Each wing of the drone needs a housing for its power and signal connections, reached from below. That makes 1,000 a year.

The foam pocket is 86.2 mm along the chord and 64.2 mm along the span, with 3 mm corners. Its roof is a flat pad to bond to. A flat cover closes the pocket 30 mm below the roof. Two 2.2 mm tapping screws hold it, on the chordwise centre line, 39 mm either side of the middle.

Inside go:

- a circuit board, 52 mm along the chord, 56 mm along the span and 1.6 mm thick, with 2.7 mm holes at 43 x 47 mm, for 2.2 mm tapping screws driven from below;
- two power connectors, each 8 x 16 mm and 24.5 mm long when mated, lying spanwise at the fore and aft ends.

Leads up to 4.4 mm thick arrive from inboard and leave outboard, spread over 53 mm. They are already made up, with plugs on. The box carries little but its contents.

Leads with plugs on cannot be threaded through holes, so the box is open below and everything is laid in from there. That also lets it leave a simple mould without side cores. ABS bonds well and is stiff enough for so light a load.

- **Shell.** 70 x 64 x 30 mm with 1.6 mm walls and 0.8° of draft. Its top, closed but for the 1.7 mm ends of the board's four pilots, bonds to the pad.
- **Windows.** The inboard and outboard walls each have an opening 56 mm wide, from the open edge up to the board. The leads' 53 mm passes with room to spare.
- **Board.** Four bosses hang from the roof, at 43 x 47 mm. They hold the board high and leave 23 mm below it for plugs and connectors.
- **Cover.** Two bosses, 5 mm across and 7 mm high, stand outside the end walls at 39 mm, tied in by a thin web. They keep the screws out of the wiring space.

All screws cut their own thread in moulded pilots.

The part in CadQuery (millimetres):

```python
"""Wiring box. x runs along the chord and y along the span, both from the pocket's middle; z points up, with the cover at 418 and the pocket's roof at 448."""

import math
import cadquery as cq

SIDES = (-1, 1)  # either side of the middle
DRAFT = 0.8  # of the injection mouldings
SLOPE = math.tan(math.radians(DRAFT))
BOARD_T = 1.6
BOX, BOX_WALL, BOX_Z, BOX_EAR, BOX_LUG, BOX_WINDOW, BOSS_D = (70, 64), 1.6, (418, 448), 39, 7, 56, 5
WING_BOARD_Z = 441
WING_BOARD_HOLES = (21.5, 23.5)
PILOT = 1.8


def pilot(a, b):
    """A moulded hole for a tapping screw, which widens from a to b."""
    way = cq.Vector(b) - cq.Vector(a)
    return cq.Solid.makeCone(PILOT / 2 - 0.05, PILOT / 2 - 0.05 + way.Length * SLOPE, way.Length, cq.Vector(a), way)


def corners(x, y):
    return [(i * x, j * y) for i in SIDES for j in SIDES]


def rounded_block(length, width, radius, height):
    """A drafted block with rounded corners, up from the cover."""
    profile = cq.Sketch().rect(length, width).vertices().fillet(radius)
    return cq.Workplane("XY", origin=(0, 0, BOX_Z[0])).placeSketch(profile).extrude(height, taper=DRAFT)


def box_window():
    """Through both long walls, for the leads."""
    half, e = BOX_WINDOW / 2, (WING_BOARD_Z - BOX_Z[0]) * SLOPE
    return (
        cq.Workplane("XZ")
        .polyline([(-half, BOX_Z[0]), (half, BOX_Z[0]), (half - e, WING_BOARD_Z), (e - half, WING_BOARD_Z)])
        .close()
        .extrude(BOX[1] / 2 + 2, both=True)
    )


(length, width), (z0, z1) = BOX, BOX_Z

# a 2 mm web with a round boss at each end
neck = BOX_EAR - math.sqrt((BOSS_D / 2) ** 2 - 1)
tip = BOX_EAR + BOSS_D / 2
lugs = (
    cq.Workplane("XY", origin=(0, 0, z0))
    .moveTo(-neck, -1)
    .lineTo(neck, -1)
    .threePointArc((tip, 0), (neck, 1))
    .lineTo(-neck, 1)
    .threePointArc((-tip, 0), (-neck, -1))
    .close()
    .extrude(BOX_LUG, taper=DRAFT)
)

box = (
    rounded_block(length, width, 3.5, z1 - z0)
    .union(lugs)
    .cut(rounded_block(length - 2 * BOX_WALL, width - 2 * BOX_WALL, 3.5 - BOX_WALL, z1 - z0 - BOX_WALL))
    .cut(box_window())
)
for x, y in corners(*WING_BOARD_HOLES):
    boss = cq.Solid.makeCone(
        BOSS_D / 2, BOSS_D / 2 + 0.1, z1 - WING_BOARD_Z - BOARD_T - 1, cq.Vector(x, y, WING_BOARD_Z + BOARD_T)
    )
    box = box.union(cq.Workplane(obj=boss)).cut(
        cq.Workplane(obj=pilot((x, y, z1), (x, y, WING_BOARD_Z + BOARD_T)))
    )
for s in SIDES:
    box = box.cut(cq.Workplane(obj=pilot((s * BOX_EAR, 0, z0 + BOX_LUG), (s * BOX_EAR, 0, z0))))

result = box
```
